A humanoid robot's waist column needs a front cover that keeps hands and dust off the fuses behind it.

- Datum: where the hip axis crosses the vertical waist axis. x is sideways, y backward, z up; mm.
- Column: 85 in diameter, with a foot of 112 from z = 54 to 60. Its service window ends at z = 102.
- Rear cover: meets this part at y = 0. Its outline there is 130 wide at z = 72, 136 at z = 134 to 162 and 110 at z = 193.
- Four 2.9 mm tapping screws come through the rear cover at x = ±52, z = 90 and 150, and reach 8 past the joint.
- Hips: fixed rings of 105 diameter lie around the hip axis, from x = ±52 outward.
- Above: the torso's frame turns 90° each way from z = 194.5 up, and its shells hang lower. Stay within 92 of the waist axis from z = 136, 82 from 165 and 62 from 190.
- Load: its own weight in hard landings.
- 100 a year.

This is a curved cover with little load, made 100 times a year, so I print it in PA12 with a 2.5 mm wall and paint it. No mould is needed.

It reaches 89 mm forward, inside the 92 mm limit, and ends at z = 193, 1.5 mm under the torso's turning frame. The lower edge is at z = 24 in the middle and climbs to about 58 at x = ±42. At x = ±52 it is near 63, about 10 mm above the hip rings.

Two inner ribs at z = 104 and 138 end on an 85.2 mm circle. They steady the shell on the 85 mm column, and both lie above the window.

Those two alone keep hands out but not dust: up to 10 mm stays open between the column's foot and the shell, and dust thrown up there reaches the window. So a third rib on the same circle, from z = 66 to 68.5, closes the way up. It has to clear the foot's screw heads, which reach z = 65, but the window starts at z = 64. A lip 2.5 mm thick and 50 mm wide therefore hangs from its inner edge to z = 62, across the window's lower end. I ask the rear cover's designer for the same rib and lip, or dust comes round the column.

Four 9.5 mm bosses take the rear cover's screws in 2.4 mm pilot holes, 11 mm deep for 8 mm of screw. Flat facets and shallow grooves shape the outside.

The model, in CadQuery:

```python
"""Belly front."""

import math
import cadquery as cq

WALL = 2.5
PILLAR = 9.5
PILOT_HOLE = 2.4
PAD_Z = 54
COLUMN_D = 85
FOOT_D = 112
FOOT_T = 6
GROOVE = (1.4, 0.7)  # the shells' seams and creases: width, depth
BELLY = [(14, -52, 52, -56, 58, 2.4, 0), (50, -62, 62, -65, 61, 2.4, 0), (72, -65, 65, -70, 61, 2.4, 0), (102, -63, 63, -79, 56, 2.4, 0), (134, -68, 68, -89, 55, 2.3, 0), (162, -68, 68, -79, 55, 2.2, 0), (193, -55, 55, -56, 53, 2, 0)]
BELLY_HEM, BELLY_PILLARS = [(20, 24), (42, 60), (80, 70)], [(x, z) for x in (-52, 52) for z in (90, 150)]
PANEL_LINE, HEM_LINE = [(16, 54), (21, 76), (29, 100), (40, 123), (57, 140), (72, 162)], [(21, 38), (35, 62), (50, 70), (72, 75)]  # from the front
BELLY_FACET = ((20, -58, 25), (31, -82, 134), (62, -36, 100))


def both_sides(half):
    """The corners of an outline that is symmetric about its second axis."""
    return half + [(-u, v) for u, v in reversed(half)]


def section(x, y0, y1, z0, n, mid):
    """The front half's outline at height x: y0 to y1 wide at depth mid, z0 at the front. n: 2 an ellipse, 3 full, 6 nearly square."""
    y, half, high = (y0 + y1) / 2, (y1 - y0) / 2, z0 - mid
    turns = [k * math.pi / 200 for k in range(201)]
    rise = [abs(math.sin(t)) ** (2 / n) if 0 < k < 200 else 0 for k, t in enumerate(turns)]
    fine = [(y + half * math.copysign(abs(math.cos(t)) ** (2 / n), math.cos(t)), mid + high * r) for t, r in zip(turns, rise)]
    run = [0]
    for p, q in zip(fine, fine[1:]):
        run.append(run[-1] + math.dist(p, q))
    points, i = [fine[0]], 0
    for k in range(1, 12):
        s = run[-1] * k / 12
        while run[i + 1] <= s:
            i += 1
        t = (s - run[i]) / (run[i + 1] - run[i])
        points.append(tuple(p + (q - p) * t for p, q in zip(fine[i], fine[i + 1])))
    points.append(fine[-1])
    ways = [cq.Vector(0, way * math.copysign(run[-1] / 12, high), 0) for way in (1, -1)]
    curve = cq.Edge.makeSpline([cq.Vector(*p, x) for p in points], tangents=ways, parameters=list(range(13)), scale=False)
    return cq.Wire.assembleEdges([curve, cq.Edge.makeLine(cq.Vector(y0, mid, x), cq.Vector(y1, mid, x))])


def even(rows):
    """Rows at even steps, on curves that pass through the given ones and never overshoot them."""
    steps = [math.hypot(b[0] - a[0], max(abs(v - u) for u, v in zip(a[1:5], b[1:5]))) for a, b in zip(rows, rows[1:])]
    rates = [[(v - u) / h for u, v in zip(a, b)] for a, b, h in zip(rows, rows[1:], steps)]
    slopes = [rates[0], *([2 * p * q / (p + q) if p * q > 0 else 0 for p, q in zip(a, b)] for a, b in zip(rates, rates[1:])), rates[-1]]
    out, count = [], min(max(round(sum(steps) / 15), 8), 24)
    for i in range(count):
        s, k = i * sum(steps) / (count - 1), 0
        while k < len(steps) - 1 and s > steps[k]:
            s, k = s - steps[k], k + 1
        t, h = s / steps[k], steps[k]
        out.append([(1 + 2 * t) * (1 - t) ** 2 * a + t * (1 - t) ** 2 * h * p + t * t * (3 - 2 * t) * b + t * t * (t - 1) * h * q for a, b, p, q in zip(rows[k], rows[k + 1], slopes[k], slopes[k + 1])])
    return out


def body(rows, wall=0.0):
    """A smooth solid through rows. With wall: the room inside it, which runs past open ends."""
    past = 1 if wall else 0
    if wall:
        near = [(rows[max(k - 1, 0)], rows[min(k + 1, len(rows) - 1)]) for k in range(len(rows))]
        rows = [(r[0], *(r[i] + wall * math.hypot(1, (b[i] - a[i]) / (b[0] - a[0])) * (1 if i % 2 else -1) for i in range(1, 5)), *r[5:]) for r, (a, b) in zip(rows, near)]
    first, last = (rows[0][0] - past, *rows[0][1:]), (rows[-1][0] + past, *rows[-1][1:])
    rows = even([first, *rows[1:-1], last])
    return cq.Solid.makeLoft([section(x, y0, y1, z0, n, mid + past) for x, y0, y1, z0, _, n, mid in rows])


def facet(corners, inside, wall=0.0):
    """What lies beyond a plane, seen from the point inside, and by wall nearer."""
    a, b, c = (cq.Vector(*corner) for corner in corners)
    normal = (b - a).cross(c - a).normalized()
    if normal.dot(a - cq.Vector(*inside)) < 0:
        normal = normal * -1
    return cq.Workplane(cq.Plane(a, b - a, normal)).workplane(offset=-wall).rect(1200, 1200).extrude(300 + wall)


def stripe(points):
    """A groove's cutter along points, seen from the front."""
    left, right = [], []
    for k, (u, v) in enumerate(points):
        (u0, v0), (u1, v1) = points[max(k - 1, 0)], points[min(k + 1, len(points) - 1)]
        step = GROOVE[0] / 2 / math.hypot(u1 - u0, v1 - v0)
        du, dv = (v1 - v0) * step, (u0 - u1) * step
        left.append((u + du, v + dv))
        right.append((u - du, v - dv))
    return cq.Workplane("XZ").spline(left).lineTo(*right[-1]).spline(right[::-1]).close().extrude(100)


def belly_body(wall=0.0):
    part = cq.Workplane(obj=body(BELLY, wall))
    for way in (1, -1):
        part = part.cut(facet([(way * x, y, z) for x, y, z in BELLY_FACET], (0, 0, 100), wall))
    return part


room = belly_body(WALL).cut(cq.Workplane("XZ", origin=(0, 10, 0)).pushPoints(BELLY_PILLARS).circle(PILLAR / 2).extrude(110))
for z in (66, 104, 138):  # the lowest keeps dust from the column's window
    room = room.cut(cq.Workplane("XY", origin=(0, 0, z)).rect(200, 200).circle(COLUMN_D / 2 + 0.1).extrude(WALL))

hem = (
    cq.Workplane("XZ", origin=(0, 1, 0))
    .polyline(both_sides([*BELLY_HEM, (BELLY_HEM[-1][0], 0)]))
    .close()
    .extrude(101)
)
hem = hem.edges("|Y").edges(cq.selectors.BoxSelector((-21, -99, 23), (21, 0, 25))).fillet(16)
hem = hem.edges("|Y").edges(cq.selectors.BoxSelector((-43, -99, 59), (43, 0, 61))).fillet(20)

part = belly_body().cut(room).cut(hem)

# Grooves cut the skin down to a core
core = belly_body(GROOVE[1])
for line in (HEM_LINE, PANEL_LINE):
    for way in (1, -1):
        part = part.cut(stripe([(way * u, v) for u, v in line]).cut(core))

part = part.cut(cq.Workplane("XY", origin=(0, 0, PAD_Z - 1)).circle(FOOT_D / 2 + 0.3).extrude(FOOT_T + 7))

# the lowest rib's lip, across the window's lower end
lip = (
    cq.Workplane("XY", origin=(0, 0, 62))
    .circle(COLUMN_D / 2 + 0.1 + WALL)
    .circle(COLUMN_D / 2 + 0.1)
    .extrude(4)
    .intersect(cq.Workplane("XY", origin=(0, -25, 64)).box(50, 50, 10))
)
part = part.union(lip)

part = part.cut(cq.Workplane("XZ", origin=(0, 1, 0)).pushPoints(BELLY_PILLARS).circle(PILOT_HOLE / 2).extrude(12))

result = part
```
